This is the left front leg of a crawling toy lizard. It paddles but carries no weight. It should look real, with a bent elbow and five toes, and must stay off the floor.

Take the shoulder's upright axis as datum, with z from the floor.

- Post: 5.0 mm at its foot, with 0.6 degrees of draft, from a seat at z 5.9 to z 14.3, where a 6.8 mm screw flange closes it.
- Drive: a rod 12 mm outboard moves 3 mm each way, fore and aft, at 3 Hz. Its slot is 2.7 mm wide fore and aft and 3.5 mm long, from z 5.7 to 7.5. If a child holds the leg, the rod pushes with 25 N.
- Support: a fixed rib with its top at z 8.0, from 15.2 to 16.7 mm outboard, 12 mm ahead to 16 mm behind.
- The trunk arches over the leg at z 20.5.

Reach at most 95 mm from the axis. Yearly need: 100,000.

A sculpted leg at this volume is a moulding. ABS takes the scales well, and the leg is hollow underneath with 1.4 mm walls, so it stays light and leaves the mould upward.

The hub is 8 mm across with a 5.2 mm bore, and ends at z 14, which leaves 0.3 mm of end play under the flange. A 12 mm lever reaches to the rod, so the leg swings asin(3/12) = 14.5 degrees each way. Its 2.5 mm pin takes the 25 N about 1.35 mm below its root: 34 N·mm, or 22 MPa. The pin ends in a cone that finds the slot.

The lever also carries the leg, so it is 7 mm wide and has an upright rib. Outboard of the lever, the leg's underside at z 8.1 rides just above the support. With all play taken up, toes 86 mm out sag about 1.5 mm, so the soles stand at z 2. The five toes are grooved underneath to keep their walls thin.

CAD program (CadQuery, mm):

```python
"""Front left leg. X runs outboard, Y toward the tail and Z up from the floor; the shoulder's axis stands at x 6, y 82."""

import math
import cadquery as cq

DRAFT = 0.6
LEAD_IN = 0.3
SKIN_LEAN = 0.08  # the skin's slope at its rim
ARM = [(22, 83.5, 72, 6.8, 6, 19, 2.4), (31, 87, 72, 7.2, 5, 19, 2.4), (41, 90, 92, 7.4, 3.5, 18, 2.4), (51, 87, 122, 7.5, 1, 15.5, 2.4),
       (59, 80, 135, 7.7, 0.5, 12.5, 2.4), (65, 74, 137, 10.3, 0.5, 10, 2.8)]
FINGERS = [((57.5, 74), (55.5, 61), 8.4), ((62, 72), (65.5, 52.5), 9), ((66.5, 72.5), (79, 54.5), 8.6), ((69, 75.5), (87.5, 63), 9), ((66.5, 81), (82, 79.5), 8.4)]
SOLE_Z, LEG_Z, TOE_HALF, LEG_WALL = 2, 8.1, 3.3, 1.4
ARM_RIM = [(37, LEG_Z), (55, SOLE_Z)]
SHOULDER = (6, 82)
LEVER = 12
HUB_BORE = 5.2
HUB_D = 8
HUB_Z = 5.9
HUB_TOP = 14
FLANGE_D = 6.8
CRANK_D = 2.5
ROD_Z = (5.7, 7.5)
LEG_SCALE = 3.6
FINE_SCALE = 2.9
SCALE_RISE = 0.12
TOE_SCALE = 2.6
SCUTE_STEP = 1.9
SCUTE = [1.5 - 0.7j, 1.5 + 0.7j, 0.75j, -1.5 + 0.7j, -1.5 - 0.7j, -0.75j]  # each toe carries one row of these plates
SCALE_LIMIT = 0.17  # on flanks steeper than this the scales fade out, so that the shells leave their moulds


def pairwise(items):
    return list(zip(items, items[1:]))


def running(steps):
    """The running total of these steps, from 0."""
    run = [0]
    for step in steps:
        run.append(run[-1] + step)
    return run


def bisect(run, s):
    """How many entries of a rising list are not above s."""
    return sum(r <= s for r in run)


def rolls(seed):
    """Random numbers from 0 to 1, by the Mersenne Twister."""
    word, state = 0xFFFFFFFF, [19650218]
    for i in range(1, 624):
        state.append((1812433253 * (state[-1] ^ (state[-1] >> 30)) + i) & word)
    for i in [*range(1, 624), 1]:
        state[i] = ((state[i] ^ ((state[i - 1] ^ (state[i - 1] >> 30)) * 1664525)) + seed) & word
        if i == 623:
            state[0] = state[623]
    for i in [*range(2, 624), 1]:
        state[i] = ((state[i] ^ ((state[i - 1] ^ (state[i - 1] >> 30)) * 1566083941)) - i) & word
        if i == 623:
            state[0] = state[623]
    state[0] = 0x80000000
    while True:
        for k in range(624):
            y = (state[k] & 0x80000000) | (state[(k + 1) % 624] & 0x7FFFFFFF)
            state[k] = state[(k + 397) % 624] ^ (y >> 1) ^ (0x9908B0DF if y & 1 else 0)
        words = []
        for y in state:
            y ^= y >> 11
            y ^= (y << 7) & 0x9D2C5680
            y ^= (y << 15) & 0xEFC60000
            words.append(y ^ (y >> 18))
        for a, b in zip(words[::2], words[1::2]):
            yield ((a >> 5) * 67108864 + (b >> 6)) / 9007199254740992


def post(at, d, z0, z1, draft=DRAFT):
    """A round boss or cored hole, d across at z0, that narrows toward z1."""
    base, way = cq.Vector(at[0], at[1], z0), cq.Vector(0, 0, math.copysign(1, z1 - z0))
    high, lean = abs(z1 - z0), math.tan(math.radians(draft))
    if draft:
        return cq.Solid.makeCone(d / 2, d / 2 - high * lean, high, base, way)
    return cq.Solid.makeCylinder(d / 2, high, base, way)


def lead_in(at, d, mouth, way):
    """Chamfers the mouth of a bore that runs this way from it."""
    return post(at, d + 2 * LEAD_IN, mouth, mouth + way * (LEAD_IN + 0.1), 45)


def block(xs, ys, z0, z1, draft=DRAFT, r=0):
    """A rib, pad or pocket that has its full size at z0 and narrows toward z1; r rounds its corners."""
    plan = cq.Sketch().rect(abs(xs[1] - xs[0]), abs(ys[1] - ys[0]))
    if r:
        plan = plan.vertices().fillet(r)
    return cq.Workplane("XY", origin=(sum(xs) / 2, sum(ys) / 2, z0)).placeSketch(plan).extrude(z1 - z0, taper=draft)


def about(middle, size):
    return middle - size / 2, middle + size / 2


def even(rows, count):
    """Rows at even steps, on curves that pass through the given ones and never overshoot them."""
    steps = [math.hypot(b[0] - a[0], b[1] - a[1], b[3] - a[3], b[5] - a[5]) for a, b in pairwise(rows)]
    rates = [[(v - u) / h for u, v in zip(a, b)] for (a, b), h in zip(pairwise(rows), steps)]
    slopes = [rates[0], *([2 * p * q / (p + q) if p * q > 0 else 0 for p, q in zip(a, b)] for a, b in pairwise(rates)), rates[-1]]
    run, out = running(steps), []
    for i in range(count):
        s = i * run[-1] / (count - 1)
        k = min(bisect(run, s), len(steps)) - 1
        t, h = (s - run[k]) / steps[k], steps[k]
        out.append([(1 + 2 * t) * (1 - t) ** 2 * a + t * (1 - t) ** 2 * h * p + t * t * (3 - 2 * t) * b + t * t * (t - 1) * h * q
                    for a, b, p, q in zip(rows[k], rows[k + 1], slopes[k], slopes[k + 1])])
    return out


def ahead(heading):
    """The level direction so many degrees from +Y toward +X."""
    return cq.Vector(math.sin(math.radians(heading)), math.cos(math.radians(heading)), 0)


def arch(x, y, heading, half, base, top, full):
    """An upright section on a flat base. full: 2 is an ellipse, 3 is fuller; both sides lean in, for draft."""
    high, lean = top - base, min(SKIN_LEAN * abs(top - base), half / 3)
    turns = [(math.cos(k * math.pi / 100), round(math.sin(k * math.pi / 100), 9) ** (2 / full)) for k in range(101)]
    fine = [complex((half - lean * rise) * math.copysign(abs(c) ** (2 / full), c), high * rise) for c, rise in turns]
    run = running([abs(b - a) for a, b in pairwise(fine)])
    spots = [(bisect(run, run[-1] * k / 12) - 1, run[-1] * k / 12) for k in range(1, 12)]
    points = [fine[0], *(fine[i] + (fine[i + 1] - fine[i]) * (s - run[i]) / (run[i + 1] - run[i]) for i, s in spots), fine[-1]]
    points = [cq.Vector(p.real, p.imag, 0) for p in points]
    ways = [cq.Vector(-lean, way * high, 0).normalized() * (run[-1] / 12) for way in (1, -1)]
    outline = cq.Wire.assembleEdges([cq.Edge.makeSpline(points, tangents=ways, parameters=list(range(13)), scale=False),
                                     cq.Edge.makeLine(points[-1], points[0])])
    return outline.moved(cq.Location(cq.Plane((x, y, base), ahead(heading + 90), ahead(heading) * -1)))


def dome(row, depth):
    """Rows that round off an end, so far beyond it."""
    x, y, heading, half, base, top, full = row
    places = [(f, cq.Vector(x, y, 0) + ahead(heading) * (depth * (1 - f ** 1.8) ** 0.6)) for f in (0.9, 0.78, 0.62, 0.45, 0.25)]
    return [(p.x, p.y, heading, half * f, base, base + (top - base) * f, full) for f, p in places]


def sculpt(rows, wall=0, front=0, rear=0, count=14):
    """A smooth body through rows (x, y, heading, half width, base, top, fullness), with domes of the depths front and rear.
    With wall: the room inside it, which runs out through the base and through an end that has no dome."""
    if wall:
        inner = []
        for k, (x, y, heading, half, base, top, full) in enumerate(rows):
            a, b = rows[max(k - 1, 0)], rows[min(k + 1, len(rows) - 1)]
            step, way = math.dist(a[:2], b[:2]), math.copysign(1, top - base)
            p = cq.Vector(x, y, 0) + ahead(heading) * float((k == len(rows) - 1 and not rear) - (k == 0 and not front))
            inner.append((p.x, p.y, heading, half - wall * math.hypot(1, (b[3] - a[3]) / step), base - way / 2,
                          top - way * wall * math.hypot(1, (b[5] - a[5]) / step), full))
        rows = inner
    rows = [*(dome(rows[0], wall - front)[::-1] if front else []), *rows, *(dome(rows[-1], rear - wall) if rear else [])]
    return cq.Solid.makeLoft([arch(*row) for row in even(rows, count)])


def under(rim):
    """All that lies below a rim, which is given as a side view."""
    (first, start), (last, end) = rim[0], rim[-1]
    outline = [(first - 120, start), *rim, (last + 120, end), (last + 120, -60), (first - 120, -60)]
    return cq.Workplane("XZ", origin=(0, 300, 0)).polyline(outline).close().extrude(600).val()


def trimmed(corners, way, limit):
    """What is left of a polygon short of a straight fence; its points are complex numbers."""
    left = []
    for a, b in pairwise([*corners, corners[0]]):
        s, t = (a / way).real - limit, (b / way).real - limit
        if s <= 0:
            left.append(a)
        if s * t < 0:
            left.append(a + (b - a) * s / (s - t))
    return left


def gap_to(face, point):
    return face.distance(cq.Vertex.makeVertex(*cq.Vector(point).toTuple()))


def scales(face, pitch, keep=lambda p: True, row=False):
    """Raised scales that pack a face, as (a point of the face, their outlines, their faces). pitch gives their size at a point; row: only along its crest.
    On steep flanks they get lower, so that each leaves the mould."""
    surface, dice = face._geomAdaptor(), rolls(1)
    u0, u1, v0, v1 = surface.Bounds()
    spot = lambda u, v: cq.Vector(surface.Value(u, v))
    border = [edge.positionAt(k / n).toTuple() for edge in face.Edges() for n in [math.ceil(edge.Length())] for k in range(n + 1)]
    seeds = []
    if row:
        tries = [((u0 + u1) / 2, v0 + (v1 - v0) * k / 400) for k in range(401)]
    else:
        tries = [(u0 + (u1 - u0) * next(dice), v0 + (v1 - v0) * next(dice)) for _ in range(int(25 * face.Area() / pitch(face.Center()) ** 2))]
    for u, v in tries:
        p = spot(u, v)
        at, size = p.toTuple(), pitch(p)
        if all(math.dist(at, s[0]) > (SCUTE_STEP if row else 0.78 * size) for s in seeds) and all(math.dist(at, b) > 0.4 * size for b in border):
            seeds.append((at, u, v))
    outlines, faces, inside = [], [], None
    for at, u, v in seeds:
        p = cq.Vector(at)
        du, dv, size = (spot(u + 1e-4, v) - p) * 1e4, (spot(u, v + 1e-4) - p) * 1e4, pitch(p)
        normal = du.cross(dv).normalized() * math.copysign(1, du.cross(dv).z)
        if normal.z < SCALE_LIMIT or not keep(p) or gap_to(face, p) > 0.01:
            continue
        inside = inside or p
        across = du.normalized()
        along = normal.cross(across)
        flat = lambda q: complex(q.dot(across), q.dot(along))
        cell = SCUTE if row else [0.66 * size * complex(math.cos(k * math.pi / 3), math.sin(k * math.pi / 3)) for k in range(6)]
        fences = [(s[0], 0.5, 0.14) for s in seeds if 0 < math.dist(at, s[0]) < 2 * size] + [(b, 1, 0.35) for b in border if math.dist(at, b) < size]
        for other, share, gap in fences:  # each scale ends half way to its neighbours
            way = flat(cq.Vector(other) - p)
            cell = trimmed(cell, way / abs(way), abs(way) * share - gap)
        while len(cell) > 4 and (short := min((abs(cell[k] - cell[k - 1]), k) for k in range(len(cell))))[0] < 0.27 * size:
            cell.pop(short[1])

        def on_skin(c):
            a, b, e, f = u, v, flat(du), flat(dv)
            for _ in range(4):
                miss = c - flat(spot(a, b) - p)
                a, b = a + (miss / f).imag / (e / f).imag, b + (miss / e).imag / (f / e).imag
            return spot(a, b)

        corners, middle = [on_skin(c) for c in cell], sum(cell) / len(cell)
        middle += flat(cq.Vector(0, 0, 1)) * 0.2 * size * (1 - normal.z)
        sag = sum((corner - p).dot(normal) for corner in corners) / len(corners)
        for rise in [sag * (0.3 if row else 0.8) + SCALE_RISE * size * 0.85 ** k for k in range(9)]:
            crown = [p + across * c.real + along * c.imag + normal * rise for c in [middle + (c - middle) * 0.72 for c in cell]]
            if all((corners[k] - corners[k - 1]).cross(crown[k - j] - corners[k - j]).normalized().z > 0.06 for k in range(len(cell)) for j in (0, 1)):
                feet = [cq.Edge.makeSpline([corners[k - 1], on_skin((cell[k - 1] + cell[k]) / 2), corners[k]]) for k in range(len(cell))]
                if any((foot.positionAt(0.5) - (foot.positionAt(0) + foot.positionAt(1)) * 0.5).Length > 0.3 for foot in feet):
                    break
                outlines.append(cq.Wire.assembleEdges(feet))
                faces.append(cq.Face.makeFromWires(cq.Wire.makePolygon(crown, close=True)))
                faces += [cq.Face.makeRuledSurface(foot, cq.Edge.makeLine(crown[k - 1], crown[k])) for k, foot in enumerate(feet)]
                break
    return inside, outlines, faces


def hide(body, point):
    """The sculpted face that lies nearest to a point."""
    return min(body.faces("%BSPLINE").vals(), key=lambda face: gap_to(face, point))


def scaled(body, skins):
    """The solid, with the scales of these skins raised on their faces."""
    plain, textured = body.faces().vals(), []
    for inside, outlines, faces in [skin for skin in skins if skin[1]]:
        host = hide(body, inside)
        plain = [face for face in plain if not face.isSame(host)]
        textured += [host.addHole(*outlines).fix(), *faces]
    return cq.Workplane(obj=cq.Solid.makeSolid(cq.Shell.makeShell([*plain, *textured])))


def toe(root, tip, top):
    heading = math.degrees(math.atan2(tip[0] - root[0], tip[1] - root[1]))
    knuckle = (root[0] + tip[0]) / 2, (root[1] + tip[1]) / 2
    rows = [(*root, heading, TOE_HALF, 1, top, 2.8), (*knuckle, heading, TOE_HALF - 0.1, 1, top - 0.5, 2.8), (*tip, heading, TOE_HALF - 0.9, 1, top - 2, 2.8)]
    return sculpt(rows, rear=2.8, count=12)


def toe_hollow(root, tip, top):
    """The groove under a toe."""
    root, tip = cq.Vector(*root, 0), cq.Vector(*tip, 0)
    way = (tip - root).normalized()
    across = way.cross(cq.Vector(0, 0, 1))

    def plan(z0, z1, w0, w1, short):
        near, far = root + way * (short + 1), tip - way * short
        return cq.Wire.makePolygon([p + across * (s * w) + cq.Vector(0, 0, z) for p, w, z, s in
                                    [(near, w0, z0, 1), (far, w1, z1, 1), (far, w1, z1, -1), (near, w0, z0, -1)]], close=True)

    return cq.Solid.makeLoft([plan(1.5, 1.5, 1.7, 1.1, 0), plan(top - 2, top - 3.6, 0.9, 0.5, 0.6)], True)


def hub(body, at):
    """The eye by which the leg turns on its post."""
    return body.union(post(at, HUB_D, LEG_Z, HUB_TOP)).union(post(at, HUB_D, LEG_Z, HUB_Z))


def hub_bore(body, at):
    return (
        body.cut(post(at, FLANGE_D + 0.6, HUB_TOP, 30, -DRAFT))
        .cut(post(at, HUB_BORE, HUB_Z, HUB_TOP + 0.1))
        .cut(lead_in(at, HUB_BORE, HUB_Z, 1))
    )


def lever(body, at, way, wide):
    """The lever with the pin that the rod drives."""
    end = at[0] + way * LEVER
    return (
        body.union(block((at[0], end + way * 1.9), about(at[1], wide), LEG_Z, LEG_Z + 2.4, r=1.8))
        .union(post((end, at[1]), CRANK_D, LEG_Z, ROD_Z[0] + 0.6, draft=0))
        .union(post((end, at[1]), CRANK_D, ROD_Z[0] + 0.6, ROD_Z[0] + 0.2, draft=50))  # its point finds the slot
    )


def arm_shell():
    rim = under(ARM_RIM)
    bodies = [body.cut(rim).clean() for body in (sculpt(ARM, front=7.5, rear=4, count=20), *(toe(*t) for t in FINGERS))]
    arm = cq.Workplane(obj=bodies.pop().fuse(*bodies).clean())
    arm = arm.cut(sculpt(ARM, LEG_WALL, front=LEG_WALL + 2.6, rear=4, count=20))
    arm = arm.cut(cq.Workplane().newObject([toe_hollow(*t) for t in FINGERS]))
    arm = hub(arm, SHOULDER)
    arm = lever(arm, SHOULDER, 1, HUB_D - 1)
    arm = arm.union(block((SHOULDER[0], SHOULDER[0] + LEVER), about(SHOULDER[1], 2.4), LEG_Z + 1, HUB_TOP))  # this lever carries the leg, and has a rib
    return hub_bore(arm, SHOULDER)


def toe_skins(shell, toes):
    crests = [(0.4 * root[0] + 0.6 * tip[0], 0.4 * root[1] + 0.6 * tip[1], top) for root, tip, top in toes]
    return [scales(hide(shell, crest), lambda p: TOE_SCALE, row=True) for crest in crests]


def arm_skin(shell):
    return [scales(hide(shell, (41, 90, 22)), lambda p: LEG_SCALE if p.z > 12 or p.x < 52 else FINE_SCALE, lambda p: p.x > 22), *toe_skins(shell, FINGERS)]


def make_front_left_leg():
    shell = arm_shell()
    return scaled(shell, arm_skin(shell))


result = make_front_left_leg()
```
